Each crate tray on the robot stands on four rubber feet, and the deck under them is only 1.2 mm aluminium sheet. We need something between foot and deck that keeps the deck from denting.

The datum is the foot's centre. The foot is 25 mm across and is held by an M6 screw from below the deck. The deck is supported along two parallel lines: one 35 mm toward the hull's middle, the other 60 mm toward its side. Between them it hangs free.

A loaded tray puts 29 N on each foot, and a rut can treble it. Rain and soil fall here, and people reach under the tray to clean. With eight to a robot, that makes 160 a year.

The foot stands nearer one support than the other, so a plate centred on it would leave the wider part of the gap bare. I make the plate 80 mm long and set its hole 15 mm off centre. It then fills most of the 95 mm gap and ends just inside both supports.

Taken as a strip 45 mm wide, the deck sees 87 x 35 x 60 / 95 = 1920 N mm in a rut. Alone, with 38 mm of metal left beside the hole, it would reach about 210 MPa, which is beyond this alloy's yield.

A 2 mm plate is (2 / 1.2)³ = 4.6 times as stiff as the deck, so it takes four fifths of the load, at about 60 MPa.

It is laser-cut from 5052-H32 aluminium with 3 mm corners and a 6.6 mm hole. Tumbling dulls the edges for cleaning hands, and powder coat keeps the weather off.

CAD program (CadQuery, mm):

```python
"""Foot plate."""

import cadquery as cq

CLEAR = {2: 2.4, 3: 3.4, 4: 4.5, 5: 5.5, 6: 6.6, 8: 9}
FOOT_PLATE = (45, 80)
FOOT_PLATE_T = 2
FOOT_PLATE_OFFSET = 15

result = (
    cq.Workplane("XY")
    .center(0, FOOT_PLATE_OFFSET)
    .rect(*FOOT_PLATE)
    .extrude(FOOT_PLATE_T)
    .edges("|Z")
    .fillet(3)
    .cut(cq.Workplane("XY").circle(CLEAR[6] / 2).extrude(FOOT_PLATE_T))
)
```
